- Carries the turning camera head on a crawler's deck and seals the gear well below it. 20 a year; dust and drips.
- Datum: pan axis; deck top z 54.
- Deck: 3 mm dowels (±25.5, 2), 3.5 mm high; M4 threads (±34, ±25.6), right through into the hull, which must stay dry. Its gear well, 29 mm wide with a 14 mm pocket for the pinion at (0, 17.8), is open at the top; the joint must be watertight.
- Bearing: 20 x 32 x 7, standing on the deck.
- Turntable: 49 mm square, underside z 62.5. A 23 mm boss under it reaches down to the bearing.
- Face seal against the turntable: 34.4 x 38.4 mm, 1.7 high free, pressed 0.2.
- Stop pin on the turntable: 2 mm, radius 22.4, down to z 59.4, at 135° when the head looks ahead. It must allow ±170°.
- The drive slips at 0.6 N m.
- Room: x ±46.5, y ±33.2.

Everything here is concentric or flat, so one 6061 plate is milled from both sides. The bearing goes in from below, into a seat 7.05 mm deep, and rests against a lip with a 29 mm opening. The deck closes it in from underneath, so it needs no ring or screws of its own.

The lip is the inside of a raised ring, 40.8 mm across, which also holds the face seal. Its groove floor is at z 61, which leaves the seal 1.5 mm of its 1.7 mm height. The ring ends 0.3 mm under the turntable.

The stop is a curved groove, 2.3 mm wide, over 340°. At 0.6 N m the pin presses its end with 0.6 / 0.0224 = 27 N, which aluminium takes easily.

Underneath, a groove for 1 mm cord runs inside the four screws, so water at the screws stays outside the seal. It could still follow their threads through the deck into the hull, so the screws are set in locking thread sealant. Dowel holes fix the pan axis on the deck. Pockets 3.6 mm deep save weight.

The model, in build123d:

```python
"""Pan base."""

import math
from collections import namedtuple
from functools import cache
from build123d import *

PAN_RANGE = (-170, 170)
DOWEL_D = 3
PAN_BEARING = (20, 32, 7)
BEARING_GRIP = 0.008
PIN_SLIP = 0.02
CORD_GROOVE = (1.3, 0.8)
DECK_TOP = 54
COVER_X = 46.5
RAIL_IN = 33.2
BASE_TOP = 61
PAD_TOP = 62
RING_TOP = 62.2
TABLE_Z = 62.5
TABLE_HALF = 24.5
BASE_SCREWS, BASE_SINK = [(s * 34, t * 25.6) for s in (1, -1) for t in (1, -1)], 0.8
PAN_STOP_R = 22.4
PAN_STOP_ANGLE = 135
BASE_DOWELS = [(25.5, 2), (-25.5, 2)]
UP = (0, 0, 1)
DOWN = (0, 0, -1)
CUT = Mode.SUBTRACT
CLEARANCE = {1.6: 1.8, 2: 2.2, 2.5: 2.7, 3: 3.4, 4: 4.5}
SUNK_HEAD = 2.24
Hole = namedtuple("Hole", "kind at way d depth through pitch mouth", defaults=(False, 0, 0))


def polar(r, angle, x=0, y=0):
    return x + r * math.cos(math.radians(angle)), y + r * math.sin(math.radians(angle))


def flat_hole(at, way, d, depth):
    return [Hole("flat", at, way, d, depth)]


def reamed(at, way, d, depth, through=True):
    return [Hole("ream", at, way, d, depth, through, 0, d + 0.5)]


def bored(at, way, d, depth, through=False):
    return [Hole("bore", at, way, d, depth, through, 0, d + 0.6)]


def bearing_seat(at, way, bearing, depth):
    return bored(at, way, bearing[1] - BEARING_GRIP, depth)


def sunk(at, way, screw, depth, head=SUNK_HEAD):
    """A clearance hole with a countersink."""
    return [Hole("drill", at, way, CLEARANCE[screw], depth, True, 0, head * screw)]


def core_size(hole):
    return round(round((hole.d - hole.pitch) * 20) / 20, 2)


def drill_depth(hole):
    """How deep the drill's full diameter goes."""
    return hole.depth + (0 if hole.through else {"tap": 2 * hole.pitch, "ream": 0.6}.get(hole.kind, 0))


def turned(profile):
    """The solid of a half section: (radius, z) corners."""
    with BuildPart() as solid:
        with BuildSketch(Plane.XZ):
            with BuildLine():
                Polyline(*profile, close=True)
            make_face()
        revolve(axis=Axis.Z)
    return solid.part


@cache
def hole_solid(hole):
    r, lift = hole.d / 2, 0.3 if hole.kind != "bore" and hole.mouth else 0
    side = [(hole.mouth / 2 + lift, -lift), (r, hole.mouth / 2 - r)] if hole.mouth else [(r, 0)]
    side.append((r, hole.depth))
    if hole.through or hole.kind in ("flat", "bore"):
        side.append((0, hole.depth))
    elif hole.kind == "ream":
        side += [(r - 0.1, hole.depth), (r - 0.1, drill_depth(hole)), (0, drill_depth(hole))]
    elif hole.kind == "tap":
        core = core_size(hole) / 2
        side += [(core, hole.depth), (core, drill_depth(hole)), (0, drill_depth(hole) + 0.6 * core)]
    else:
        side.append((0, hole.depth + 0.6 * r))
    return turned([(0, -lift), *side])


def drill(holes):
    """Cuts the holes into the piece that is being built."""
    for kind in ("bore", "flat", "drill", "ream", "tap"):
        tools = [Plane(h.at, z_dir=h.way).location * hole_solid(h._replace(at=0, way=0)) for h in holes if h.kind == kind]
        if tools:
            add(tools, mode=CUT)


def outline(corners):
    """A sketch through corners (x, y), or (x, y, radius) where it is rounded."""
    with BuildSketch() as sketch:
        with BuildLine():
            Polyline(*[c[:2] for c in corners], close=True)
        make_face()
        for radius in sorted({c[2] for c in corners if len(c) > 2}):
            spots = [Vector(*c[:2]) for c in corners if c[2:] == (radius,)]
            fillet([v for v in sketch.vertices() if any((Vector(v) - p).length < 1e-4 for p in spots)], radius)
    return sketch.sketch


def both_x(half):
    return half + [(-c[0], *c[1:]) for c in reversed(half)]


def both_y(half):
    return half + [(c[0], -c[1], *c[2:]) for c in reversed(half)]


def rect(x0, x1, y0, y1, radius=0):
    return outline([(x, y, radius) if radius else (x, y) for x, y in ((x0, y0), (x1, y0), (x1, y1), (x0, y1))])


def centred(half_x, half_y, radius=0):
    return rect(-half_x, half_x, -half_y, half_y, radius)


def band(path, width):
    """A groove along the edge of a sketch."""
    return Face(path.wire().offset_2d(width / 2)) - Face(path.wire().offset_2d(-width / 2))


def discs(*circles):
    """Circles (diameter, x, y) as one sketch."""
    with BuildSketch() as sketch:
        for d, x, y in circles:
            with Locations((x, y)):
                Circle(d / 2)
    return sketch.sketch


def disc(d, x=0, y=0):
    return discs((d, x, y))


def arc_slot(radius, start, end, width, x=0, y=0):
    with BuildSketch() as sketch:
        with BuildLine():
            inner, outer, middle = radius - width / 2, radius + width / 2, (start + end) / 2
            for r in (inner, outer):
                ThreePointArc(*[polar(r, a, x, y) for a in (start, middle, end)])
            for a, way in ((start, -90), (end, 90)):
                ThreePointArc(polar(inner, a, x, y), polar(width / 2, a + way, *polar(radius, a, x, y)), polar(outer, a, x, y))
        make_face()
    return sketch.sketch


def pad(sketch, start, end, plane=Plane.XY, mode=Mode.ADD):
    """Extrudes a sketch between two levels of a plane, in the piece that is being built."""
    extrude(plane.offset(start) * sketch, amount=end - start, dir=plane.z_dir, mode=mode)


def each(maker, places, *sizes, **words):
    return [h for at in places for h in maker(at, *sizes, **words)]


def at_z(places, z):
    return [(x, y, z) for x, y in places]


PAN_GEAR_ROOM = 29
PAD_X, PAD_Y = 38.5, 12.5
PAN_SEAL, BASE_SEAL, STOP_GROOVE = (34.4, 38.4, 1.7), (29.5, 31.3, 3), 2.3  # a sprung face seal above and an O-ring below make the gear well part of the hull
PAN_SEAL_FLOOR = TABLE_Z - PAN_SEAL[2] + 0.2  # so pressed, the seal drags with 0.08 N m
BASE_POCKETS, BASE_POCKET_TOP = [(-27.5, 27.5, 20, 29.3), (19, 27.5, 6, 18), (19, 27.5, -18, -6), (31.5, 36.5, -18, 18)], DECK_TOP + 3.6
PAN_BASE_HOLES = (bearing_seat((0, 0, DECK_TOP), UP, PAN_BEARING, PAN_BEARING[2] + 0.05)
                  + each(reamed, at_z(BASE_DOWELS, DECK_TOP), UP, DOWEL_D + PIN_SLIP, 3.9, False)
                  + each(flat_hole, at_z(BASE_SCREWS, PAD_TOP), DOWN, 11, BASE_SINK)
                  + each(sunk, at_z(BASE_SCREWS, PAD_TOP - BASE_SINK), DOWN, 4, PAD_TOP - BASE_SINK - DECK_TOP))

x, y = COVER_X - 0.2, RAIL_IN - 0.2
with BuildPart() as base:
    pad(outline(both_y(both_x([(PAD_X, PAD_Y, 2.1), (x, PAD_Y, 2), (x, y, 2)]))), DECK_TOP, PAD_TOP)
    pad(rect(-TABLE_HALF, TABLE_HALF, -y, y) + rect(-x, x, -PAD_Y, PAD_Y), BASE_TOP, PAD_TOP, mode=CUT)
    pad(disc(PAN_SEAL[1] + 2.4), BASE_TOP, RING_TOP)
    pad(disc(PAN_SEAL[1] + 0.4) - disc(PAN_SEAL[0]), PAN_SEAL_FLOOR, RING_TOP, mode=CUT)
    pad(band(centred(*BASE_SEAL), CORD_GROOVE[0]), DECK_TOP, DECK_TOP + CORD_GROOVE[1], mode=CUT)
    pad(disc(PAN_GEAR_ROOM), DECK_TOP, RING_TOP, mode=CUT)
    pad(arc_slot(PAN_STOP_R, PAN_STOP_ANGLE + PAN_RANGE[0], PAN_STOP_ANGLE + PAN_RANGE[1], STOP_GROOVE), BASE_TOP - 2.2, BASE_TOP, mode=CUT)  # pan stop
    for pocket in BASE_POCKETS:
        for turn in (0, 180):
            pad(Rot(0, 0, turn) * rect(*pocket, 2.2), DECK_TOP, BASE_POCKET_TOP, mode=CUT)
    drill(PAN_BASE_HOLES)

result = base.part
```
